- Ties two tube clamps together along an underwater vehicle, and gives two side struts a hold.
- The clamps' inner faces are 178 mm apart. Each has a 3.4 mm hole on the bar's axis, reached from outside.
- Struts arrive square to the bar, level, 59 mm either side of its middle. Each ends in an M4 stud 6 mm long and pushes or pulls with 67 N.
- Room: a 110 mm acrylic tube runs parallel. Its axis lies 51 mm inboard and 35 mm below the bar's. It must not be touched. A foam float begins 6 mm above the bar's axis.
- Sea water.
- Yearly need: 120.

This is a short beam in a narrow gap, so I saw it from 8 mm square 6061 bar, 178 mm long, and drill it in a jig. Anodising covers it.

The gap sets the section. The corner nearest the tube's axis lies √(47² + 31²) = 56.3 mm from it, which leaves 1.3 mm to the acrylic. A 10 mm bar would touch.

Each end has an M3 thread 8 mm deep on the axis. The strut threads are M4 and go right through.

Strength is checked at those cross holes. Each strut's 67 N acts 30 mm from the bar's end, so the moment is 2.0 N m. The M4 hole leaves half of the 8 mm height: 2,010 / (4 x 8² / 6) = 47 MPa, a small part of what 6061-T6 bears.

CAD program (FreeCAD, mm):

```python
"""Upper tie bar."""

import FreeCAD as App
import Part
from FreeCAD import Vector

SADDLE_T = 10
SADDLE_Y = 94
UPPER_TIE = 8
UPRIGHT_SCREW_Y = 59
PITCH = {2: 0.4, 2.5: 0.45, 3: 0.5, 4: 0.7, 5: 0.8, 10: 1}
X = Vector(1, 0, 0)
Y = Vector(0, 1, 0)
SIDES = (1, -1)


def tapped(at, along, size, depth):
    """A thread of that depth in a hole drilled three pitches deeper."""
    return Vector(*at), along, round(size - PITCH[size], 2), round(depth + 3 * PITCH[size], 1), size, depth


def drill(shape, holes):
    """Takes the holes out of the shape; each ends in the drill's point."""
    tools = []
    for at, along, d, depth, tap, tap_depth in holes:
        tools.append(Part.makeCylinder(tap / 2, tap_depth + 1, at - along, along))
        tools.append(Part.makeCylinder(d / 2, depth + 1, at - along, along))
        tools.append(Part.makeCone(d / 2, 0, 0.3 * d, at + along * depth, along))
    return shape.cut(tools).removeSplitter()


UPPER_TIE_L = 2 * SADDLE_Y - SADDLE_T
UPPER_TIE_HOLES = [
    *[tapped((0, s * UPPER_TIE_L / 2, 0), Y * -s, 3, 8) for s in SIDES],
    *[tapped((UPPER_TIE / 2, s * UPRIGHT_SCREW_Y, 0), X * -1, 4, UPPER_TIE + 1.5) for s in SIDES],
]

bar = Part.makeBox(UPPER_TIE, UPPER_TIE_L, UPPER_TIE, Vector(-UPPER_TIE / 2, -UPPER_TIE_L / 2, -UPPER_TIE / 2))
result = drill(bar, UPPER_TIE_HOLES)
Part.show(result)
```
